Top plate of a robot's welded pedestal. The whole slewing robot stands on it. Datum: the slewing axis and the plate's top face.
- Below: four tubes, 50.8 mm wide, with outer faces 275 mm from the axis; 88.9 mm posts at 45° close the corners.
- Above: a cast seat with a 350 mm flange, held by twelve M12 on a 322 mm circle (first at 15°) and two 10 mm dowels on the same circle at 0° and 180°. It must stand flat and centred.
- Screws on a 184 mm circle inside the seat are fitted from below.
- An end-stop block centred 252.5 mm out at 90°: four M10 at 42 x 22 mm, two 10 mm dowels 22 mm apart radially.
- Three switch brackets at 80.3°, 99.7° and 270°, each on two M5 22 mm apart, 214 mm out; their leads go down inside.
- Loads: 5 kN m tipping; 45 kN sideways at the stop.
- 120 a year.

Tipping is the steady load. As the robot slews, it pulls each M12 in turn with up to 4 x 5,000 / (12 x 0.322) = 5.2 kN. Those at 45° stand farthest from the plate's supports, 95 mm inside the posts. In 31.75 mm S235, less a 2 mm recess, that bends an 84 mm wide strip to about 40 MPa, against a yield point of 225 MPa. The thickness also holds the stop's blind M10 threads, which need 28 mm with the drill point.

The outline is plasma-cut as a 550 mm square with its corners taken off, to follow the tubes and posts. Both rims get a 1 mm chamfer.

Welding pulls a plate out of flat, so the seat's recess, 350.1 mm across, is milled afterwards and the holes are drilled from it. The recess centres the casting and the dowels fix its angle. A 220 mm hole lets a key reach the screws on the 184 mm circle, and three 11 mm holes take the switch leads.

The part in CadQuery (millimetres):

```python
"""Pedestal plate. The slewing axis is z; the underside lies on z = 0 and the top face, the datum, on z = 31.75."""

import math
import cadquery as cq


def cos(degrees):
    return math.cos(math.radians(degrees))


def sin(degrees):
    return math.sin(math.radians(degrees))


def heading(a, b):
    return math.degrees(math.atan2(b[1] - a[1], b[0] - a[0]))


def toward(point, length, angle):
    return (point[0] + length * cos(angle), point[1] + length * sin(angle))


def circle_of(count, across, first=0):
    return [toward((0, 0), across / 2, first + 360 * k / count) for k in range(count)]


def corners_of(dx, dy, about=(0, 0)):
    return [(about[0] + i * dx / 2, about[1] + j * dy / 2) for i in (-1, 1) for j in (-1, 1)]


def moved_by(points, by):
    return [(x + by[0], y + by[1]) for x, y in points]


PLATE_32 = 31.75
PLATE_38 = 38.1
PITCH = {3: 0.5, 4: 0.7, 5: 0.8, 6: 1, 8: 1.25, 10: 1.5, 12: 1.75}
TAP_DRILL = {3: 2.5, 4: 3.3, 5: 4.2, 6: 5, 8: 6.8, 10: 8.5, 12: 10.2}
LEAD_IN = 0.5
PILOT_PLAY = 0.1
PEDESTAL = 550
PEDESTAL_CHAMFER = 1  # round both rims of its plate
POST = 88.9
CORNER_CUT = POST / math.sqrt(2)
PEDESTAL_HOLE, LEAD_HOLE_D, LEAD_HOLES = 220, 11, [(50, -195), (-80, 172), (80, 172)]
SEAT_FLANGE_D = 350
SEAT_SUNK = 2
SEAT_SCREWS, SEAT_DOWELS = circle_of(12, 322, 15), circle_of(2, 322)
WAIST_TRIPS = 165.5
DOG_R = 245
DOG_W = 38
STOP_R = 252.5
STOP_SCREWS = corners_of(42, 22)
STOP_DOWELS = [(0, -11), (0, 11)]
SWITCH_TIP = 42
SWITCH_GAP = 2
SWITCH_SCREWS = [(32, -11), (32, 11)]


def cutter(*corners):
    """A turned cutter about z, from the corners (radius, z) of its half section."""
    return cq.Workplane("XZ").polyline([(0, 0), *corners]).close().revolve(360, (0, 0, 0), (0, 1, 0)).val()


def blind(d, depth):
    return cutter((d / 2, 0), (d / 2, -depth), (0, -depth - 0.3 * d))


def tapped(size, depth):
    core, floor = TAP_DRILL[size] / 2, depth + 2.5 * PITCH[size]
    return cutter((size / 2, 0), (size / 2, -depth), (core, -depth), (core, -floor), (0, -floor - 0.6 * core))


WAIST_SWITCH_R = DOG_R - PLATE_38 / 2 - SWITCH_GAP - SWITCH_TIP
WAIST_SWITCHES = [-90 + side * (WAIST_TRIPS + heading((0, 0), (DOG_R - PLATE_38 / 2, DOG_W / 2))) for side in (0, -1, 1)]  # zero, and the two limits
WAIST_SWITCH_SCREWS = [toward(toward((0, 0), WAIST_SWITCH_R + a, way), b, way + 90) for way in WAIST_SWITCHES for a, b in SWITCH_SCREWS]

t = PLATE_32
dowel_hole, stop_thread, switch_thread = blind(10, 17), tapped(10, 22), tapped(5, 10)

# The workplane is the top face
plate = (
    cq.Workplane("XY", origin=(0, 0, t))
    .rect(PEDESTAL, PEDESTAL)
    .extrude(-t)
    .edges("|Z")
    .chamfer(CORNER_CUT)
    .faces("|Z")
    .edges()
    .chamfer(PEDESTAL_CHAMFER)
)

# Seat: a fitting bore with its lead-in, and the smaller hole behind its shoulder
plate = (
    plate.pushPoints([(0, 0)])
    .cboreHole(PEDESTAL_HOLE, SEAT_FLANGE_D + PILOT_PLAY, SEAT_SUNK)
    .faces(">Z")
    .edges("%CIRCLE")
    .chamfer(LEAD_IN)
)

plate = (
    plate.pushPoints(SEAT_SCREWS)
    .hole(12)
    .pushPoints([(x, y, -SEAT_SUNK) for x, y in SEAT_DOWELS])
    .cutEach(lambda loc: dowel_hole.moved(loc), True)
    .pushPoints(moved_by(STOP_SCREWS, (0, STOP_R)))
    .cutEach(lambda loc: stop_thread.moved(loc), True)
    .pushPoints(moved_by(STOP_DOWELS, (0, STOP_R)))
    .cutEach(lambda loc: dowel_hole.moved(loc), True)
    .pushPoints(WAIST_SWITCH_SCREWS)
    .cutEach(lambda loc: switch_thread.moved(loc), True)
    .pushPoints(LEAD_HOLES)
    .hole(LEAD_HOLE_D)
)

result = plate
```
